This cover encloses the drives at the back of a 340 mm wide pipetting robot and is lowered over its finished tower. With x from the unit's middle, y from its front and z from the bench, it surrounds a floor plate reaching x ±164.5 and y 267.5, extended to y 332.5 between x -70.5 and 11.5, and meets a front shell ending at y 188, z 61. Three 10 mm posts at x -88.5, 33.5 and 130.5, up to z 78, have M4 threads in their rear faces (y 267) at z 29.5 and 72.5. A carrier's tongue, z 66 to 73, sweeps x -89 to 160.5 through the front. The tower's casing, 91.2 x 65.2 mm with a 44 mm front opening, continues upwards from z 116, centred on x -29.5, y 217.5. Two 6 W motors sit inside, at x -127.5 and behind the tower, where a pulley reaches z 93. Splashes and 70% alcohol are usual; 400 are needed a year.

The cover has to join a low box, a motor hump and a tower collar without seams where liquid is spilt. Folded sheet would leave seams, and 400 a year hardly pays for injection tools, so I cast it in polyurethane in low-pressure tools and paint it. Walls are 4 mm with 0.5° draft.

The main roof is at 84 mm, which puts its underside 2 mm above the posts. The lift pulley stands higher than that, so a hump rises to 110 mm behind the tower. The collar ends at 116 mm and takes the casing's outline.

The front slot runs from x -93 to 162 and up to 77.5 mm, 4.5 mm above the moving tongue. Pads 12 mm wide bring the rear wall up to the posts, and six countersunk screws sit below the surface. Vertical vents, 3 x 23 mm, let out the motors' heat: eight in the hump and five behind the shuttle motor.

The model, in CadQuery:

```python
"""Rear cover."""

import cadquery as cq

WIDTH, WALL, DRAFT, CORNER, EDGE, SEAM = 340, 4, 0.5, 6, 2, 0.6
RIM_Z = 12
CONSOLE_Z = 61
COVER_Z = 84
HUMP_Z = 110
COLLAR_Z = 116
FRONT_Y = 184
BASE_Y = 188
TOWER_Y = 251
BACK_Y = 273
HUMP_Y = 338
TOWER_X = -29.5
TOWER_W = 93
TOWER_GAP = 44
SLOT_X, SLOT_Z = (-93, 162), 77.5
VENT_W, VENT_L, VENT_PITCH = 3, 23, 7
FOOT_H, CHASSIS_T = 10, 6.35
FLOOR = FOOT_H + CHASSIS_T
POST_X, COVER_SCREW_Z = (-88.5, 33.5, 130.5), (29.5, 72.5)
POST_T = 10
POST_Y = (232, 267)
COVER_GRIP = 5
X_MOTOR_X = -127.5
SCREW_Y = 205
CLEAR = {2: 2.4, 3: 3.4, 4: 4.5}
SUNK = {3: 6.72, 4: 8.96}


def about(middle, size):
    return middle - size / 2, middle + size / 2


def block(x, y, z):
    return cq.Workplane("XY", origin=(x[0], y[0], z[0])).box(
        x[1] - x[0], y[1] - y[0], z[1] - z[0], centered=False
    )


def drafted_box(x, y, top, inset, edge):
    """A body of the housing, or with an inset the room inside it."""
    panel = (
        cq.Sketch()
        .rect(x[1] - x[0] - 2 * inset, y[1] - y[0] - 2 * inset)
        .vertices()
        .fillet(CORNER - inset / 2)
        .reset()
    )
    body = (
        cq.Workplane("XY", origin=(sum(x) / 2, sum(y) / 2, RIM_Z))
        .placeSketch(panel)
        .extrude(top - inset - RIM_Z, taper=DRAFT)
    )
    if edge:
        body = body.faces(">Z").edges().fillet(edge)
    return body


tower = about(TOWER_X, TOWER_W)

# Blend round the foot of the tower
cover = (
    drafted_box(tower, (FRONT_Y, HUMP_Y), HUMP_Z, 0, 0)
    .union(block(about(0, WIDTH), (0, 2 * HUMP_Y), (0, COVER_Z)))
    .edges()
    .filter(lambda edge: abs(edge.Center().z - COVER_Z) < 0.1 and edge.Length() < WIDTH / 2)
    .fillet(3)
    .intersect(block(about(TOWER_X, TOWER_W + 8), (FRONT_Y + 3, BACK_Y - 3), about(COVER_Z, 8)))
)

for inset in (0, WALL):
    for body in (
        drafted_box(about(0, WIDTH), (FRONT_Y, BACK_Y), COVER_Z, inset, EDGE),
        drafted_box(tower, (SCREW_Y, HUMP_Y), HUMP_Z, inset, EDGE),
        drafted_box(tower, (FRONT_Y, TOWER_Y), COLLAR_Z + inset, inset, 0),
    ):
        cover = cover.cut(body) if inset else cover.union(body)

cover = (
    cover.cut(block(about(0, WIDTH), (0, BASE_Y + 1), (0, CONSOLE_Z + SEAM)))
    .cut(block(SLOT_X, (0, BASE_Y + WALL), (0, SLOT_Z)))
    .cut(block(about(TOWER_X, TOWER_GAP), (0, BASE_Y + WALL), (0, COLLAR_Z)))
)

for x in POST_X:
    cover = cover.union(
        block(about(x, POST_T + 2), (POST_Y[1], BACK_Y - 2), (FLOOR + 2, COVER_Z - 2))
    )  # pads

# Clearance holes for ISO 10642 screws
screw_plane = cq.Workplane("ZX", origin=(0, POST_Y[1] + COVER_GRIP, 0))
screws = [(z, x) for x in POST_X for z in COVER_SCREW_Z]
cover = (
    cover.copyWorkplane(screw_plane)
    .pushPoints(screws)
    .cskHole(CLEAR[4], SUNK[4], 90, depth=COVER_GRIP)
)
cover = cover.cut(screw_plane.pushPoints(screws).circle(SUNK[4] / 2).extrude(2))

for x, y, z, count in ((TOWER_X, HUMP_Y, 77.5, 8), (X_MOTOR_X, BACK_Y, 56, 5)):
    cover = cover.cut(
        cq.Workplane("XZ", origin=(x, y, z))
        .rarray(VENT_PITCH, 1, count, 1)
        .slot2D(VENT_L, VENT_W, 90)
        .extrude(WALL + 1)
    )

result = cover
```
